- The left upright of a kiosk's door frame, seen from outside. It closes the gap beside the leaf and gives the door seal its seat.
- Datum: the hinge axis (sideways), the wall's outer face (depth) and the ground.
- A door post and the wall sheet's edge start 5 mm outside the axis; the post's back is 32 deep.
- The leaf starts 3 inside the axis and is 25 deep, flush with the wall.
- The seal, 16 wide and 7 thick, lies from 1 to 17 inside the axis. The leaf presses it by 2.
- Sill and header carry the seal at heights 120 to 142 and 2333 to 2355, and end 3 outside the axis.
- The skid's top is at 100, the top rail's underside at 2370.
- The leaf's earth lead needs an M6 stud indoors, 10 inside the axis, at height 290.
- At two doorways, a barrier's hook sits on the back, from 1236 to 1296.
- Rain outside. Four doorways in each of 40 kiosks: 160 a year.

An angle does both jobs: one leg lines the side of the opening, the other is the ledge for the seal. It is folded from 2 mm DC01 with a single bend, and painted after welding.

The ledge's front lies 30 mm deep. That is the leaf's 25 plus the seal's 7, less the 2 by which the seal is pressed. The ledge is 22 wide, so the 16 mm seal lies wholly on it with 2 to spare at the free edge. The other leg stands 3 outside the hinge axis, which leaves 6 mm beside the leaf.

Sill and header bring their own ledges. The jamb's ledge and its bend are therefore cut away below 142 and above 2333, so the three ledges meet end to end and the seal gets one level seat. The lining leg runs on unbent there, to its full depth of 32 mm, and the ends of the sill's and the header's ledges butt on it. Cut back with the bend, to 27.5 mm, it would leave a slot 2 mm wide and 22 high between the post and each of these ends, outside the seal, where rain gets in. A slit 1 mm wide parts the leg's unbent ends from the bend, so that the sheet folds without tearing. The weld that joins the ledges to the jamb is laid from the indoor side, before painting, and must close this slit too. The lining leg runs the full 2270 mm, from the skid to the top rail.

A 6 mm hole in the ledge takes the earth stud, which points indoors.

CAD program (FreeCAD, mm):

```python
"""Left door jamb: the right one, mirrored.

x = 0 is the lining leg's face toward the leaf, 3 outside the hinge axis; y = 0 is the wall's outer face, z = 0 the ground.
"""

import math
import FreeCAD as App
import Part
from FreeCAD import Vector

EAVE = 2420
SHEET = 2
BEND = {1.2: 1.5, 2: 2.5, 3: 4, 4: 5}  # inside radius by thickness
FOLD = SHEET + BEND[SHEET]
SKID_H = 100
WALL_D, LEDGE = 32, 22  # the jamb's depth, and the width of its ledge
BEAM = 50
BEAM_Z = EAVE - BEAM
GAP = 3
SILL, LINTEL = 120, 2355
JAMB_BOND_X = 10
JAMB_BOND_Z = 290
SLIT = 1  # between the bend and the lining leg's unbent ends; welded shut with the ledges


def block(xs, ys, zs):
    """A box between the given faces."""
    return Part.makeBox(xs[1] - xs[0], ys[1] - ys[0], zs[1] - zs[0], Vector(xs[0], ys[0], zs[0]))


def make_right_door_jamb():
    """The door frame's upright; its ledge stops at the sill's and the header's."""
    bend_x, bend_y = SHEET - FOLD, WALL_D - FOLD  # the bend's centre

    def point(x, y):
        return Vector(x, y, SKID_H)

    def bend(r):
        mid = r * math.sqrt(0.5)
        return Part.Arc(
            point(bend_x, bend_y + r),
            point(bend_x + mid, bend_y + mid),
            point(bend_x + r, bend_y),
        ).toShape()

    section = Part.Wire([
        Part.makeLine(point(-LEDGE, WALL_D), point(bend_x, WALL_D)),
        bend(FOLD),
        Part.makeLine(point(SHEET, bend_y), point(SHEET, 0)),
        Part.makeLine(point(SHEET, 0), point(0, 0)),
        Part.makeLine(point(0, 0), point(0, bend_y)),
        bend(BEND[SHEET]),
        Part.makeLine(point(bend_x, WALL_D - SHEET), point(-LEDGE, WALL_D - SHEET)),
        Part.makeLine(point(-LEDGE, WALL_D - SHEET), point(-LEDGE, WALL_D)),
    ])
    jamb = Part.Face(section).extrude(Vector(0, 0, BEAM_Z - SKID_H))
    for zs in ((0, SILL + LEDGE), (LINTEL - LEDGE, EAVE)):
        jamb = jamb.cut(block((-LEDGE, SHEET), (WALL_D - FOLD, WALL_D), zs))
    # the lining leg runs on unbent beside the sill's and the header's ledges, and keeps rain out
    for zs in ((SKID_H, SILL + LEDGE - SLIT), (LINTEL - LEDGE + SLIT, BEAM_Z)):
        jamb = jamb.fuse(block((0, SHEET), (WALL_D - FOLD, WALL_D), zs)).removeSplitter()
    # stud of the door's bonding lead
    hole = Part.makeCylinder(6 / 2, 2 * WALL_D, Vector(-GAP - JAMB_BOND_X, 0, JAMB_BOND_Z), Vector(0, 1, 0))
    return jamb.cut(hole)


piece = make_right_door_jamb()

result = piece.mirror(Vector(0, 0, 0), Vector(1, 0, 0))
Part.show(result)
```
